The fuel tank of a flying crane needs a low point that keeps its outlets covered while the fuel moves. Datum: underside of the tank's floor, on the centre of its opening.
- The floor is flat 1.5 mm sheet in aluminium 5052 with a 50 mm opening. The joint must be permanent and tight.
- Two hose barbs with R1/4 taper threads, bore 6 mm, leave level and in opposite directions, 17 mm below the datum. They need 7 mm of thread.
- Flow: 2.5 l/min in all.
- An electrical unit lies 38 mm below the datum, with a cable beside it. Leave some air above it.
- Kerosene inside, weather outside.
- Ten a year.

The sump should hold enough for a few seconds of flow while the tank's floor runs dry. A round cup 150 mm across and 30 mm deep fits above the electrical unit with 8 mm to spare. The outlets draw air once the fuel falls to the upper edge of their bore, 14 mm below the datum. Above that edge the cup holds about 0.2 litre, or five seconds at 2.5 l/min.

The tank's opening is much smaller than the cup, so the rim of the floor keeps the fuel in when it sloshes.

The barbs need 7 mm of thread, and that sets the wall. The ports go straight through it, so no bosses have to be welded on. The bottom carries little, and is 4 mm thick only for the drain's sake.

The cup's floor lies 6 mm below the outlets' bore. Without a drain, up to 0.09 litre of water could gather there and go down the outlets when the fuel sloshes. So the wall has a third port, tapped for an R1/8 taper plug, 21 mm below the datum and square to the other two, on the side away from the cable. Its lower edge lies just above the floor, and the water can be let out. A bottom of 2 mm would save about 80 g, but a port so close to it would have only about 1 mm of metal under the mouth of its thread, and the taper plug could split it. With 4 mm there are 3 mm of metal.

I turn it from 6061-T6, which cuts cleanly and welds to 5052. The flat upper rim sits against the tank's floor and is welded all round. Ten a year would not pay for a casting pattern.

CAD program (FreeCAD, mm):

```python
"""Tank sump."""

import FreeCAD as App
import Part
from FreeCAD import Vector

G18 = (9.728, 0.907, 8.8)
G14 = (13.157, 1.337, 11.8)
SUMP_D = 150
SUMP_H = 30
SUMP_WALL = 7
SUMP_FLOOR = 4
SUMP_PORT_Z = -17
SUMP_DRAIN_Z = -21  # the port's lower edge lies just above the floor


def chamfered(profile):
    """Corners (radius, z) or (radius, z, chamfer) as a plain polygon."""
    points = []
    for k, (r, z, *cut) in enumerate(profile):
        corner = Vector(r, 0, z)
        if not cut:
            points.append(corner)
            continue
        for other in (profile[k - 1], profile[(k + 1) % len(profile)]):
            step = (Vector(other[0], 0, other[1]) - corner).normalize() * cut[0]
            points.append(corner + step)
    return points


def half_section(profile):
    points = chamfered(profile)
    return Part.Face(Part.makePolygon(points + points[:1]))


SUMP_PROFILE = [(0, -SUMP_H), (SUMP_D / 2, -SUMP_H, 1), (SUMP_D / 2, 0), (SUMP_D / 2 - SUMP_WALL, 0),
                (SUMP_D / 2 - SUMP_WALL, SUMP_FLOOR - SUMP_H), (0, SUMP_FLOOR - SUMP_H)]
# Centre on the outer wall and inward direction
SUMP_PORTS = [(Vector(0, side * SUMP_D / 2, SUMP_PORT_Z), Vector(0, -side, 0)) for side in (1, -1)]
SUMP_DRAIN = (Vector(-SUMP_D / 2, 0, SUMP_DRAIN_Z), Vector(1, 0, 0))  # away from the cable; an R1/8 taper plug shuts it

sump = half_section(SUMP_PROFILE).revolve(Vector(0, 0, 0), Vector(0, 0, 1), 360)
for position, direction in SUMP_PORTS:
    sump = sump.cut(Part.makeCylinder(G14[0] / 2, 2 * SUMP_WALL, position, direction))
sump = sump.cut(Part.makeCylinder(G18[0] / 2, 2 * SUMP_WALL, *SUMP_DRAIN))

result = sump
Part.show(result)
```
